A survey drone stands on splayed legs. The rear pair needs a horizontal tie, which also holds up the rear of two payload rails. Sizes are in mm from the aircraft's middle plane.

- End fittings: round sockets of 16.3 mm bore, from 166 to 186 on each side. Each has an M4 through-bolt at 176, running fore and aft.
- Rails: they cross underneath at 57 on each side. Each hangs from a 16.3 mm collar with a vertical M4 bolt through the middle of the tie.
- In a 3 g landing the legs pull the tie with 250 N, and each rail loads it with 20 N downward.
- The legs' axes pass the tie at 204.
- As light as is practical; mud, dew and dust.
- 50 a year.

Both neighbours have 16.3 mm bores, so a 16 mm tube slides into them. Sawn to 372 mm, it reaches the bottom of both sockets.

Four 4.1 mm holes match the bolts. The outer two, 10 mm from the ends, run fore and aft. The inner two, 114 mm apart, run vertically for the rails. Those weaken the tube most, because they cut its top and bottom, where bending is greatest.

With 20 N at each rail and the legs 147 mm further out, the moment is 2.9 N m. On the drilled section of a 1 mm wall that gives 27 MPa, and the 250 N pull adds 6 MPa. Any structural aluminium would bear this. It would bear the bolts too: at the ends, 250 N bears on two 1 mm walls with about 31 MPa. I use 7075-T6 because the rails and the front brace are of the same 16 x 1 mm tube in that alloy. The tube weighs about 50 g.

The part in build123d (millimetres):

```python
"""Rear brace, built along z from one end: the aircraft's middle plane is at z = 186, x runs fore and aft, and y is vertical."""

from build123d import *

TUBE_WALL = 1
BRACE_D = 16
REAR_BRACE = 372
RAIL_Y = 57
END_HOLE = 10
ADD, CUT = Mode.ADD, Mode.SUBTRACT
UPWARD = (Align.CENTER, Align.CENTER, Align.MIN)


def disc(d, z0, z1, at=((0, 0),), mode=ADD, on=Plane.XY):
    """A round boss, or with CUT a hole, at each point of a plane."""
    with Locations(*[on.location * Pos(x, y, z0) for x, y in at]):
        Cylinder(d / 2, z1 - z0, align=UPWARD, mode=mode)


REAR_BRACE_HOLES = [(END_HOLE, "X"), (REAR_BRACE / 2 - RAIL_Y, "Y"), (REAR_BRACE / 2 + RAIL_Y, "Y"), (REAR_BRACE - END_HOLE, "X")]
CROSS_HOLE = 4.1
d = BRACE_D
length = REAR_BRACE
holes = REAR_BRACE_HOLES

with BuildPart() as pipe:
    with BuildSketch():
        Circle(d / 2)
        Circle(d / 2 - TUBE_WALL, mode=CUT)
    extrude(amount=length)
    for z, way in holes:
        disc(CROSS_HOLE, -d, d, mode=CUT, on=Plane((0, 0, z), z_dir=(way == "X", way == "Y", 0)))

result = pipe.part
```
